Between a servo's arm and the horn of a control panel on a small drone, this link passes on push and pull, up to 19 N when the servo stalls at the end of its travel. Take the centre of the cross hole in the arm's swivelling connector as the datum: the connector is 5.5 mm in diameter, its hole is 1.8 mm and level, a screw from above clamps what lies in it, and neutral is set there by a few millimetres of sliding. The horn's eye lies 114.1 mm aft, 9.4 mm lower and 3.75 mm to the left, in a plate 2.8 mm thick that stands fore and aft, with a 1.55 mm hole, countersunk from both sides to a land of 1.2 mm so that a bend springs through, in which the link must swivel without coming out; 200 a year, used outdoors.

A bent wire does this in one piece. I take 1.5 mm stainless steel 304, which fits both holes and doesn't rust. Over about 114 mm it buckles at some 36 N, almost twice the servo's stall push. But the eye lies 3.75 mm beside the wire's line, so 19 N also bends the wire with 71 N mm. That is 215 MPa at the Z-bend, and more as the wire bows. Annealed 304 yields at about that stress, so the wire must be bought hard-drawn.

The front end lies level in the connector and stands 3 mm out ahead of it. Behind it, 4 mm stay straight before a 5° kink takes the wire down to the eye. Those two lengths are the room for setting neutral.

At the horn a Z-bend goes sideways by 7.5 mm. With bends of 2.25 mm radius, 3.0 mm of it stays straight, just enough for the 2.8 mm plate. The 5.5 mm tail turns aft and keeps the wire in the eye, so no clip is needed there.

The part in CadQuery (millimetres):

```python
"""Elevon rod."""

import math
import cadquery as cq

ROD_D = 1.5
ROD_NOSE, ROD_KINK_AT, ROD_KINK = 6, 7, 5
ROD_R, ROD_STEP, ROD_TAIL = 2.25, 7.5, 5.5  # the Z-bend
ROD_RUN = {"elevon": 107.5, "rudder": 76}  # from the kink to the Z-bend


def sin(angle):
    return math.sin(math.radians(angle))


def cos(angle):
    return math.cos(math.radians(angle))


def rod_eye(kind):
    """The middle of the Z-bend, from the connector's centre."""
    return cq.Vector(-ROD_STEP / 2, -ROD_KINK_AT - ROD_RUN[kind] * cos(ROD_KINK), -ROD_RUN[kind] * sin(ROD_KINK))


kind = "elevon"

eye, aft = rod_eye(kind), cq.Vector(0, -cos(ROD_KINK), -sin(ROD_KINK))
step = cq.Vector(ROD_STEP / 2, 0, 0)
path = cq.Wire.makePolygon(
    [
        cq.Vector(0, ROD_NOSE, 0),
        cq.Vector(0, -ROD_KINK_AT, 0),
        eye + step,
        eye - step,
        eye - step + aft * ROD_TAIL,
    ]
).fillet(ROD_R)

result = cq.Workplane("XZ", origin=(0, ROD_NOSE, 0)).circle(ROD_D / 2).sweep(path)
```
